Background: a film linkage guides the moving end of a tiny actuator. This piece ties the linkage's moving strand to the plate on the actuator's end.

Positions are from the actuator's axis and the end plate's front face.
- End plate: a slot 0.85 mm wide and 0.25 mm high, centred 2.45 mm from the axis. The plate is 0.2 mm thick with a glued cap behind it.
- Moving strand: its flat end, 1.7 mm wide and 0.5 mm long from the plate's face, needs support on its inner side, 2.55 mm from the axis.
- Fixed strand: its nearest face is 2.13 mm from the axis and starts 0.6 mm ahead. The piece travels up to 0.49 mm forward over it without contact.
- Side load: 0.17 N at 330 Hz.
- 160 a year, half above the actuator and half below.

This is a small shelf with a tab, laser-cut from 0.2 mm phenolic laminate. With its middle plane at the slot's height, that thickness puts one face exactly on the moving strand at 2.55 mm. The other face is at 2.35 mm and passes the fixed strand with 0.22 mm to spare.

The shelf is 0.5 mm long, to match the strand's end, and 1.3 mm wide. That gives 0.65 mm² of glue, so the 0.17 N side load shears it at only 0.26 MPa.

The tab is 0.8 mm wide and enters the plate by 0.15 mm. It stops 0.05 mm short of the cap, so the shoulders seat on the plate and set the position. Small corner cuts ease it into the slot. The outline is symmetrical, so the same piece works above and below.

CAD program (CadQuery, mm):

```python
"""Guide connector. Its tab sits in the end plate, up to the shoulder at x = 0, the plate's front face.
z = 0 is the shelf's lower face: 2.35 mm above the actuator's axis in the upper place, 2.55 mm below it in the lower."""

import cadquery as cq

SHEET = 0.2
GLUE_PLAY = 0.05  # left between the tab's end and the cap
TAB_LEAD = 0.06
CONNECTOR_WIDTH = 1.3
CONNECTOR_T, CONNECTOR_TAB = 0.2, 0.8
MIDDLE_PLATE = 0.5


def tabs(width, length):
    """A centred rectangle whose ends are tabs, with a lead-in on each corner."""
    return cq.Sketch().rect(width, length).vertices().chamfer(TAB_LEAD).reset()


connector = (
    cq.Workplane("XY")
    .box(MIDDLE_PLATE, CONNECTOR_WIDTH, CONNECTOR_T, centered=(False, True, False))
    .union(
        cq.Workplane("XY")
        .placeSketch(tabs(2 * (SHEET - GLUE_PLAY), CONNECTOR_TAB))
        .extrude(CONNECTOR_T)
    )
)

result = connector
```
